A wafer elevator's lower frame plate (200 a year, room air) carries guides and drive between side plates 118.6 mm apart at y 3–102. With x from the centre plane, y back from the unit's front and z from its underside, 12 mm rods stand parallel within 0.05 mm at x ±40, y 87; between them a lead screw's bearings, 22 mm across, 12 high and shimmed by 0.3–0.8, enter from below and take 480 N either way, and a 20 mm drip cup turns above z 14.9. The 7 mm heads of two shoulder screws, at x ±14.5, y 87, come down to z 14.5 when the bumpers are squashed. A 40 mm motor at x 37.2, y 22.6 slides 1 mm each way for tension, its 26 mm shaft carrying a pulley at z -1 to -21.2; bumpers (x ±31, y 66) and a board carrier (y 3–24) stand on top, a belt guard hangs below, and three screws on a 32 mm circle round y 50 are reached from beneath.

Rods, screw and motor all take their position from this plate, so it is milled from 6061-T6, 16 mm thick, and dowelled to the side plates. The rod seats are bored 8 mm deep from above, with a 5.5 mm hole under each for an M5 screw.

The bearing seat is 12.2 mm deep. Bearings and thinnest shim add up to 12.3 mm, so they stand 0.1 mm proud and a cap can clamp them. Above lies a trough 1.5 mm deep, without which the drip cup would rub on the plate and the shoulder screws' heads would strike it; it also catches spilt grease. Between seat and trough 2.3 mm remains, and 480 N / (π × 22 × 2.3) gives 3 MPa in shear.

The motor's corner is cut down to a 5 mm floor, which leaves 21 mm of shaft for the pulley. Its slots run along the line to the screw. Three 9.5 mm holes let the screws round y 50 be reached.

The part in CadQuery (millimetres):

```python
"""Base plate."""

import math
import cadquery as cq

UP = (0, 0, 1)
DOWN = (0, 0, -1)
SIDES = (-1, 1)
PITCH = {2: 0.4, 3: 0.5, 4: 0.7, 5: 0.8, 6: 1.0}
CLEAR = {2: 2.4, 3: 3.4, 4: 4.5, 5: 5.5}
COUNTERBORE = {3: 6.5, 4: 8, 5: 9.5}
LEAD_IN = 0.4
PRESS = 0.02
COVER_D = 110
SIDE_T, OUTER_X = 12.7, 72
INNER_X = OUTER_X - SIDE_T
FRAME_FRONT = 3
BACK_T = 8
FRAME_REAR = COVER_D - BACK_T
PLATE_T, BASE_Z = 16, 62
BASE_SCREW_Y, BASE_DOWEL_Y = (52, 95), (62, 84)
FRAME_TAP = (5, 10.5)
DOWEL_D = 4
DOWEL_HOLE_L = 10
SQUASH = 2.5  # room for the bumpers to give, beyond the overrun
LIFT_Y, SCREW_Y, ROD_X = 50, 87, 40
ROD_D = 12
ROD_SEAT = 8
BUMPER_H = 10
BUMPER_TAP = (3, 9)
BUMPERS = [(side * 31, 66) for side in SIDES]
SHOULDER_L = 6
SHOULDER_HEAD_H = 3
THRUST_BEARING = (10, 22, 6)
NIP = 0.1  # the pair stands proud of its seat, so that the cap clamps the outer rings
SHIM = (16, 21.8, 0.3)  # DIN 988; pair and seat are measured, and 0.3 to 0.8 is picked for a nip of 0.05 to 0.1
THRUST_Z = BASE_Z - NIP
THRUST_TOP = THRUST_Z + 2 * THRUST_BEARING[2]
THRUST_SEAT, SCREW_WAY_D = THRUST_TOP + SHIM[2] - BASE_Z, 15
TROUGH = (40, 24, 7)  # takes what the drip cup spills, and the shoulder screws' heads in an overrun
TROUGH_H = SHOULDER_L + SHOULDER_HEAD_H + SQUASH - BUMPER_H
BEARING_CAP_TAP = (3, 8)
BEARING_CAP_SCREWS = [(x, y) for x in (-15.5, 15.5) for y in (-8, 8)]
MOTOR_D = 40
MOTOR_BOSS_D = 15
MOTOR_RING = (4, 30, 45)
MOTOR_FLOOR, TENSION = 5, 1
BELT_PITCH = 3
BELT_TEETH = 80
BELT_ANGLE = -60
SCREW_TEETH, MOTOR_TEETH = 40, 20
SCREW_PITCH_R, MOTOR_PITCH_R = (teeth * BELT_PITCH / (2 * math.pi) for teeth in (SCREW_TEETH, MOTOR_TEETH))
BELT_FREE = BELT_PITCH * (BELT_TEETH - (SCREW_TEETH + MOTOR_TEETH) / 2)
BELT_CENTRES = (BELT_FREE + math.sqrt(BELT_FREE**2 - 8 * (SCREW_PITCH_R - MOTOR_PITCH_R) ** 2)) / 4
MOTOR_X = BELT_CENTRES * math.cos(math.radians(BELT_ANGLE))
MOTOR_Y = SCREW_Y + BELT_CENTRES * math.sin(math.radians(BELT_ANGLE))
GUARD_TAP = (4, 10)
GUARD_POSTS = [(-50, 12), (8, 12), (-50, 73), (50, 73)]
FOOT_RING = (3, 32, 30)
CARRIER_FOOT_SCREWS = [(-36, 10), (-6, 10)]
CARRIER_TAP = (4, 8)


def seats(body, points, out):
    """Places on a face, with z along its outward direction."""
    plane = cq.Plane(origin=points[0], normal=out)
    places = [plane.toLocalCoords(cq.Vector(*point)) for point in points]
    return body.copyWorkplane(cq.Workplane(plane)).pushPoints(places)


def circle_of(pattern, z, x=0, y=0):
    count, across, start = pattern
    turns = [math.radians(start + 360 * k / count) for k in range(count)]
    return [(x + across / 2 * math.cos(turn), y + across / 2 * math.sin(turn), z) for turn in turns]


def drill(body, points, out, d, depth):
    return seats(body, points, out).hole(d, depth)


def tap(body, points, out, m, depth):
    """Blind threads, with the core hole three pitches deeper."""
    body = drill(body, points, out, m, depth)
    return drill(body, points, out, m - PITCH[m], depth + 3 * PITCH[m])


def fitting_bore(body, points, out, d, depth):
    """Reamed or bored seats, with their lead-in."""
    return seats(body, points, out).cskHole(d, d + 2 * LEAD_IN, 90, depth)


def end_plate(screw_y, dowel_y):
    """The blank, with the threads and dowel holes that take the side plates."""
    body = cq.Workplane("XY", origin=(0, FRAME_FRONT, 0)).box(
        2 * INNER_X, FRAME_REAR - FRAME_FRONT, PLATE_T, centered=(True, False, False)
    )
    for side in SIDES:
        out = (side, 0, 0)
        body = tap(body, [(side * INNER_X, y, PLATE_T / 2) for y in screw_y], out, *FRAME_TAP)
        dowels = [(side * INNER_X, y, PLATE_T / 2) for y in dowel_y]
        body = fitting_bore(body, dowels, out, DOWEL_D - PRESS, DOWEL_HOLE_L)
    return body


def motor_corner():
    room = MOTOR_D / 2 + 2 * TENSION
    return (
        cq.Workplane("XY", origin=(MOTOR_X + room / 2, MOTOR_Y - room / 2, MOTOR_FLOOR))
        .rect(3 * room, 3 * room)
        .extrude(PLATE_T)
        .edges("|Z")
        .fillet(16)
    )


def motor_slots():
    boss_d = MOTOR_BOSS_D + 0.2
    return (
        cq.Workplane("XY")  # the motor slides along the belt to tension it
        .pushPoints([(MOTOR_X, MOTOR_Y)])
        .slot2D(2 * TENSION + boss_d, boss_d, BELT_ANGLE)
        .pushPoints(circle_of(MOTOR_RING, 0, MOTOR_X, MOTOR_Y))
        .slot2D(2 * TENSION + CLEAR[3], CLEAR[3], BELT_ANGLE)
        .extrude(MOTOR_FLOOR)
    )


def trough():
    length, width, radius = TROUGH
    return (
        cq.Workplane("XY", origin=(0, SCREW_Y, PLATE_T - TROUGH_H))
        .rect(length, width)
        .extrude(TROUGH_H)
        .edges("|Z")
        .fillet(radius)
    )


plate = end_plate(BASE_SCREW_Y, BASE_DOWEL_Y)
plate = fitting_bore(plate, [(0, SCREW_Y, 0)], DOWN, THRUST_BEARING[1], THRUST_SEAT)
plate = drill(plate, [(0, SCREW_Y, 0)], DOWN, SCREW_WAY_D, PLATE_T)
plate = plate.cut(trough())
plate = tap(plate, [(x, SCREW_Y + y, 0) for x, y in BEARING_CAP_SCREWS], DOWN, *BEARING_CAP_TAP)
rods = [(side * ROD_X, SCREW_Y, PLATE_T) for side in SIDES]
plate = fitting_bore(plate, rods, UP, ROD_D, ROD_SEAT)
plate = drill(plate, rods, UP, CLEAR[5], PLATE_T)
plate = plate.cut(motor_corner()).cut(motor_slots())
# ways to the three screws round y 50
plate = drill(plate, circle_of(FOOT_RING, 0, y=LIFT_Y), DOWN, COUNTERBORE[5], PLATE_T)
plate = tap(plate, [(x, y, PLATE_T) for x, y in BUMPERS], UP, *BUMPER_TAP)
plate = tap(plate, [(x, y, PLATE_T) for x, y in CARRIER_FOOT_SCREWS], UP, *CARRIER_TAP)
plate = tap(plate, [(x, y, 0) for x, y in GUARD_POSTS], DOWN, *GUARD_TAP)

result = plate
```
